Needed 50,000 times a year, this cover closes the wheel box of a floor robot at x = 135.6 mm and limits the swing of the wheel's arm (x outward from the robot's centre, y rearward from the axle, z up from the floor). The arm has an 8 mm trunnion at y = −49, z = 30.5, a 5 mm lug at y = −22, z = 44 when folded, and a round back of 17.3 mm radius about the axle at z = 33, out to x = 133.5; it drops 24° and, when someone steps on the robot, pushes up with 310 N. Its wheel's middle is at x = 109.5, and its inner pivot sits in the box's wall at x = 97.6. The box is open from y = −64 to 39 and from z = 21 up. It has screws at (y, z) = (−62.5, 62), (35.5, 63.5) and (42, 31) and a roof at z = 67.9, level from y = −42 to 26 and sloping down to z = 56 in front and 55 behind; a microswitch with two holes 6.5 mm apart sits inside at y = −30.9, z = 60.4, and the chassis has a screw boss at x = 143.6, y = −4, with its top at z = 24.

The two ends of the swing carry very different loads, so each has its own stop. The folded arm meets a saddle 14 mm wide, right above the axle and shaped to the arm's radius. About 5 mm of its depth bears: 310 N / (14 × 5.3) = 4 MPa. The saddle's top lies just under the box's roof, which takes the push. The thin plate still gets a share: the wheel stands 21.4 mm further in than the middle of the bearing face, and the arm's pivots are 38.8 mm apart, so the arm tilts and presses its trunnion down with 310 N × 21.4 / 38.8 = 171 N. On 8 × 1.6 mm that is 13 MPa, which ABS stands.

The dropped arm has only its own weight and the spring behind it, and its lug simply ends in an arc slot, 5.6 mm wide. The slot has spare length at the folded end, so the lug never shares the foot's load.

The rest is an ABS plate, 1.6 mm thick, with an 8.3 mm bearing hole for the trunnion. Pockets keep the saddle's walls thin. Two bosses outside give the switch screws enough thread, a slot lets its wires out, and a foot with an open slot takes the upright chassis screw without a slide in the mould.

The part in FreeCAD (millimetres):

```python
"""Right housing cover. Here x and y are the robot's y (rearward) and z (up). The left cover is drawn with z outward; the right one is its mirror image, so outward is -z and its plate lies from z = -135.6 to -137.2."""

import FreeCAD as App
import Part
from FreeCAD import Vector
from math import atan2, cos, degrees, dist, radians, sin, tan

SIDES = (1, -1)  # both ways from a middle
DRAFT = 0.6
WALL = 2.2
CORNER = 1
SMALL_CORNER = 0.8
CLEAR = 3.2
SMALL_CLEAR = 2.5
SMALL_BOSS = 4.8
WELL_IN = 99.5
WELL_REAR = 38.6
TYRE_D = 66
AXLE = (0, TYRE_D / 2)
PIVOT, SWING = (-49, 30.5), 24
TRUNNION_D = 8
STOP_LUG = (-22, 44)
STOP_D = 5
COVER_IN = 135.6
COVER_OUT = 137.2
HOUSING_FOOT = 21
EAR_Z = 24
EAR_T = 3
EAR_HALF = 4.8
HOUSING_ROOM = [(-64, 56), (-56, 64), (-42, 67.5), (26, 67.5), (WELL_REAR, 55)]
COVER_SCREWS = [(-62.5, 62), (35.5, 63.5), (42, 31)]
MODULE_SCREWS = [(92, -31), (108, 48.5), (143.6, -4)]  # in plan
SADDLE_HALF, SADDLE_IN = 7, 128.2  # the folded arm bears on it right over the axle
LIFT_SWITCH, LIFT_PITCH = (-30.9, 60.4), 6.5  # the arm's spring post trips it in the last 3 mm of the wheel's drop
LIFT_SCREWS = [(LIFT_SWITCH[0], LIFT_SWITCH[1] + side * LIFT_PITCH / 2) for side in SIDES]
LIFT_TAB_PITCH, LIFT_WIRE_Y = 5.08, LIFT_SWITCH[0] + 8.2
SHIFT = 0.35
AXLE_GEAR = (0.7, 42, -SHIFT)


def toward(point, length, angle):
    return (point[0] + length * cos(radians(angle)), point[1] + length * sin(radians(angle)))


def bearing(a, b):
    return degrees(atan2(b[1] - a[1], b[0] - a[0]))


def lean(height):
    """How far a drafted face moves over this height."""
    return height * tan(radians(DRAFT))


def tip_radius(gear):
    return gear[0] * (gear[1] / 2 + 1 + gear[2])


def rect(x0, y0, x1, y1):
    return [(x0, y0), (x1, y0), (x1, y1), (x0, y1)]


def line(a, b, z):
    return Part.LineSegment(Vector(*a, z), Vector(*b, z)).toShape()


def arc(a, b, c, z):
    return Part.Arc(Vector(*a, z), Vector(*b, z), Vector(*c, z)).toShape()


def rounded(points, z, radius, grow=0.0):
    """A convex outline with its corners rounded, then moved outward by grow."""
    corners = [Vector(x, y, z) for x, y in points]
    arcs = []
    for i, corner in enumerate(corners):
        a = (corners[i - 1] - corner).normalize()
        b = (corners[(i + 1) % len(corners)] - corner).normalize()
        half = a.getAngle(b) / 2
        inward = (a + b).normalize()
        centre = corner + inward * (radius / sin(half))
        touch = radius / tan(half)
        through = [corner + a * touch, centre - inward * radius, corner + b * touch]
        arcs.append([centre + (p - centre) * ((radius + grow) / radius) for p in through])
    edges = []
    for i, points_on in enumerate(arcs):
        edges.append(Part.Arc(*points_on).toShape())
        edges.append(Part.LineSegment(points_on[2], arcs[(i + 1) % len(arcs)][0]).toShape())
    return Part.Wire(edges)


def block(x0, y0, x1, y1, z0, z1):
    """A block, true to size at z0, that narrows by the draft on its way to z1."""
    d = lean(abs(z1 - z0))
    wires = []
    for points, z in ((rect(x0, y0, x1, y1), z0), (rect(x0 + d, y0 + d, x1 - d, y1 - d), z1)):
        corners = [Vector(x, y, z) for x, y in points]
        wires.append(Part.makePolygon([*corners, corners[0]]))
    return Part.makeLoft(wires, True, True)


def post(at, diameter, z0, z1):
    """A round boss that narrows from z0 to z1."""
    return Part.makeCone(diameter / 2, diameter / 2 - lean(z1 - z0), z1 - z0, Vector(*at, z0))


def pilot(at, diameter, mouth, bottom):
    """The cored hole for a tapping screw, with its lead-in."""
    lead, end = 0.3, diameter / 2 - lean(bottom - mouth)
    funnel = Part.makeCone(diameter / 2 + 0.3, diameter / 2, lead, Vector(*at, mouth))
    return funnel.fuse(Part.makeCone(diameter / 2, end, bottom - mouth - lead, Vector(*at, mouth + lead)))


def fork_ear(y, z, root, screw, tip, half=EAR_HALF, thickness=EAR_T):
    """A foot drawn along the pull from its root, with an open slot for an upright screw."""
    ear = block(y - half, z, y + half, z + thickness, root, tip)
    r = CLEAR / 2
    a, b = Vector(y - r, z - 1, screw), Vector(y + r, z - 1, screw)
    c, d = Vector(y + r + 0.2, z - 1, tip + 1), Vector(y - r - 0.2, z - 1, tip + 1)
    gap = Part.Wire([
        Part.Arc(a, Vector(y, z - 1, screw - r), b).toShape(),
        Part.LineSegment(b, c).toShape(),
        Part.LineSegment(c, d).toShape(),
        Part.LineSegment(d, a).toShape(),
    ])
    return ear.cut(Part.Face(gap).extrude(Vector(0, 5, 0)))


def make_left_housing_cover():
    radius, start = dist(PIVOT, STOP_LUG), bearing(PIVOT, STOP_LUG)
    spare = degrees(0.3 / radius)  # the slot is wider than the lug; it stops the dropped arm, and the saddle the folded one
    seat = tip_radius(AXLE_GEAR) + 0.7 + 1.4
    roof = HOUSING_ROOM[2][1] + lean(COVER_IN - WELL_IN) - 0.08
    ear_x, ear_y = MODULE_SCREWS[2]
    thickness = COVER_OUT - COVER_IN
    up = Vector(0, 0, thickness)
    lug = 2.6

    # plate
    room = [(HOUSING_ROOM[0][0], -20), *HOUSING_ROOM, (HOUSING_ROOM[-1][0], -20)]
    cover = Part.Face(rounded(room, COVER_IN, 6, WALL - 0.4)).extrude(up)
    cover = cover.common(Part.makeBox(200, 100 - HOUSING_FOOT, thickness + 2, Vector(-100, HOUSING_FOOT, COVER_IN - 1)))
    cover = cover.multiFuse([Part.makeCylinder(lug, thickness, Vector(*at, COVER_IN)) for at in COVER_SCREWS]).removeSplitter()

    holes = [Part.makeCylinder(SMALL_CLEAR / 2, thickness, Vector(*at, COVER_IN)) for at in COVER_SCREWS]
    holes.append(Part.makeCylinder(TRUNNION_D / 2 + 0.15, thickness, Vector(*PIVOT, COVER_IN)))

    half = (STOP_D + 0.6) / 2
    first = start + spare
    last = first - SWING
    middle = (first + last) / 2
    outer = [toward(PIVOT, radius + half, angle) for angle in (first, middle, last)]
    inner = [toward(PIVOT, radius - half, angle) for angle in (last, middle, first)]
    last_end = toward(toward(PIVOT, radius, last), half, last - 90)
    first_end = toward(toward(PIVOT, radius, first), half, first + 90)
    track = Part.Wire([
        arc(*outer, COVER_IN),
        arc(outer[2], last_end, inner[0], COVER_IN),
        arc(*inner, COVER_IN),
        arc(inner[2], first_end, outer[0], COVER_IN),
    ])
    holes.append(Part.Face(track).extrude(up))

    # for the lift switch's wires
    x, y = LIFT_WIRE_Y, LIFT_SWITCH[1] + LIFT_TAB_PITCH / 2
    r, reach = 3.2 / 2, 8.6 / 2
    low, high = y - reach + r, y + reach - r
    wires = Part.Wire([
        line((x + r, low), (x + r, high), COVER_IN),
        arc((x + r, high), (x, y + reach), (x - r, high), COVER_IN),
        line((x - r, high), (x - r, low), COVER_IN),
        arc((x - r, low), (x, y - reach), (x + r, low), COVER_IN),
    ])
    holes.append(Part.Face(wires).extrude(up))
    for hole in holes:
        cover = cover.cut(hole)

    # saddle
    height = COVER_IN - SADDLE_IN
    saddle = block(-SADDLE_HALF, AXLE[1], SADDLE_HALF, roof, COVER_IN, SADDLE_IN)
    saddle = saddle.cut(Part.makeCone(seat + lean(height), seat, height, Vector(*AXLE, SADDLE_IN)))
    cover = cover.fuse(saddle).removeSplitter()

    corners = []
    for edge in cover.Edges:
        c = edge.CenterOfMass
        # all but the side that lies against the housing's roof
        at_saddle = abs(c.z - COVER_IN) < 0.001 and abs(c.x) < SADDLE_HALF + 0.1 and AXLE[1] < c.y < roof - 0.1
        # the upright corners beside the front and the lower rear screw lugs
        at_lug = abs(c.z - (COVER_IN + COVER_OUT) / 2) < 0.001 and any(
            abs(dist((c.x, c.y), at) - lug) < 0.001 and abs(c.y - at[1]) > 0.1
            for at in (COVER_SCREWS[0], COVER_SCREWS[2])
        )
        if at_saddle or at_lug:
            corners.append(edge)
    cover = cover.makeFillet(SMALL_CORNER, corners)

    for side in SIDES:
        x0, x1 = sorted((side * 0.7, side * (SADDLE_HALF - 1.5)))
        outline = rect(x0, 51.8, x1, roof - 1.5)
        pocket = Part.makeLoft([rounded(outline, COVER_IN, CORNER), rounded(outline, SADDLE_IN, CORNER, lean(height))], True, True)
        pocket = pocket.makeFillet(SMALL_CORNER, [e for e in pocket.Edges if abs(e.CenterOfMass.z - COVER_IN) < 0.001])
        cover = cover.cut(pocket)

    cover = cover.fuse(fork_ear(ear_y, EAR_Z, COVER_OUT - 0.5, ear_x, ear_x + 3.5))
    cover = cover.multiFuse([post(at, SMALL_BOSS, COVER_OUT, COVER_IN + 4.8) for at in LIFT_SCREWS]).removeSplitter()
    for at in LIFT_SCREWS:
        cover = cover.cut(pilot(at, 1.65, COVER_IN, COVER_IN + 4.8))
    return cover


left = make_left_housing_cover()

right = left.mirror(Vector(0, 0, 0), Vector(0, 0, 1))

result = right
Part.show(result)
```
